Right side wall of a shaking sand screen; it ties lip, bar mat and tail together. 60 a year.

(Forward, up) in mm from the front hanger's M12 bolt:
- Lip carrier, 60 x 8, meets the inner face from (188, −93) forward, sloping down 6 degrees.
- Tail tube, 26.9 diameter, ends there at (−359, −64).
- Mat bolts M8: (−244, −76), (−83, −84), (−48, −53), (73, −101), (72, −53).
- Wear skid bolts M8: (62, −171), (124, −184), (148, −145).
- A link's eye and another link's bush turn in the cheek's own plane: 64 diameter at (−333, −10), 60 at (−223, −2).
- A separate bar takes the links' twist.

Sand beside the lip should be led inward. Loads: 2,000 N of drag on the lip, 6.2 kN if it hits a stone; 5 Hz at up to 2.9 g.

The links' twist goes elsewhere, so this wall works mainly in its own plane, and 5 mm S235 plate is stiff enough at modest weight.

The outline follows the neighbours. At the rear an eye and a bush turn in the cheek's plane, so the top edge drops to 46 mm below the datum there and leaves a low tail that still reaches the tail tube. In front the plate is deep, where lip, mat and skid all fasten.

A wing at the nose, 40 mm long and 60 high, is folded out by 40 degrees, to gather sand from beside the lip. It is part of the same sheet, so nothing has to be welded on where stones hit. Its free corners are rounded. It spans 86 to 26 mm below the datum, because the top of the 6 mm lip on its carrier lies 90 to 93 below. A wing lower down, from 206 to 86, would have only its top 4 to 7 mm above the lip, and would lead the rest of its sand in under the lip, where it misses the screen. Beneath the wing the flat nose runs forward to 250 mm from the datum, so that the lip carrier meets it over its whole 60 mm.

The M8 holes are 9 mm, to suit a welded frame. There are also two windows, the rear one well rounded, and a 5 mm slot. One laser cut and one fold make the piece. Punch and die are 60 mm wide for that fold, to pass between the flat plate above and below the wing.

The part in CadQuery (millimetres):

```python
"""Right cheek. Its inner face is at x = 0, and x runs outward, y forward, z up; the front hanger's bolt is at y = 675, z = 272."""

import math
import cadquery as cq

CHEEK_T = 5
HANGER_BUSH = (12, 50, 36, 26, 32)
RUBBER_BOLT = HANGER_BUSH[0]
FRONT_HANGER = ((843, 442), (675, 272))
COMB_SCREWS = ((431, 196), (592, 188), (627, 219), (748, 171), (747, 219))
WING_Y, WING_Z, WING_ANGLE, WING_LENGTH = 895, (186, 246), 40, 40  # it stands above the lip, whose top is at 182 here
SKID_SCREWS = ((737, 101), (799, 88), (823, 127))
CHEEK_SLOT = ((752, 97), (784, 90), 5)  # its ends and its width


def rounded(before, corner, after):
    """The start, middle and end of a corner's rounding."""
    here = cq.Vector(*corner[:2])
    if len(corner) == 2:
        return here, here, here
    a, b = ((cq.Vector(*other[:2]) - here).normalized() for other in (before, after))
    half = a.getAngle(b) / 2
    reach, rise = corner[2] / math.tan(half), corner[2] / math.sin(half) - corner[2]
    return here + a * reach, here + (a + b).normalized() * rise, here + b * reach


def outline(workplane, corners):
    """A flat outline: corners are (u, v) or (u, v, radius)."""
    turns = [rounded(*three) for three in zip(corners[-1:] + corners[:-1], corners, corners[1:] + corners[:1])]
    last = turns[-1][2]
    drawing = workplane.moveTo(last.x, last.y)
    for start, middle, end in turns:
        drawing = drawing.lineTo(start.x, start.y)
        if start != end:
            drawing = drawing.threePointArc((middle.x, middle.y), (end.x, end.y))
    return drawing.close()


post = WING_Y - 8
# The flat nose under the wing takes the lip carrier's whole end
corners = [(297, 195, 14), (480, 162, 300), (850, 48, 20), (WING_Y + 30, 150, 8), (WING_Y + 30, WING_Z[0] - 6, 4), (post, WING_Z[0] - 6),
           (post, WING_Z[1] + 6), (WING_Y + 14, WING_Z[1] + 6, 4),
           (WING_Y + 30, 290, 8), (690, 300, 200), (515, 297, 15), (482, 226, 30), (297, 226, 14)]  # the tail lies under two bushes
# The rear window is well rounded under the side bar
windows = ([(660, 238, 12), (728, 203, 3), (745, 258, 8), (690, 258, 3)], [(752, 191, 3), (816, 160, 3), (816, 266, 3), (775, 266, 3)])

(y0, z0), (y1, z1), slot_width = CHEEK_SLOT
plate = (
    outline(cq.Workplane("YZ"), corners).extrude(CHEEK_T)
    .pushPoints([FRONT_HANGER[1]]).circle((RUBBER_BOLT + 0.5) / 2).cutBlind(CHEEK_T)
    .pushPoints([*COMB_SCREWS, *SKID_SCREWS]).circle(9 / 2).cutBlind(CHEEK_T)
    .pushPoints([((y0 + y1) / 2, (z0 + z1) / 2)])
    .slot2D(math.hypot(y1 - y0, z1 - z0) + slot_width, slot_width, math.degrees(math.atan2(z1 - z0, y1 - y0)))
    .cutBlind(CHEEK_T)
)
for window in windows:
    plate = plate.cut(outline(cq.Workplane("YZ"), window).extrude(CHEEK_T))

# The wing is bent outward, with an inside radius of the sheet's thickness
turn = math.radians(WING_ANGLE)
tip = (WING_LENGTH * math.sin(turn), WING_Y + WING_LENGTH * math.cos(turn))
outer_tip = (tip[0] + CHEEK_T * math.cos(turn), tip[1] - CHEEK_T * math.sin(turn))
section = [tip, (0, WING_Y, 2 * CHEEK_T), (0, WING_Y - 10), (CHEEK_T, WING_Y - 10),
           (CHEEK_T, WING_Y - CHEEK_T * math.tan(turn / 2), CHEEK_T), outer_tip]
wing = outline(cq.Workplane("XY", origin=(0, 0, WING_Z[0])), section).extrude(WING_Z[1] - WING_Z[0])
free_end = ((tip[0] + outer_tip[0]) / 2, (tip[1] + outer_tip[1]) / 2)
for z, radius in ((WING_Z[1], 30), (WING_Z[0], 12)):
    wing = wing.edges(cq.selectors.NearestToPointSelector((*free_end, z))).fillet(radius)

result = plate.union(wing)
```
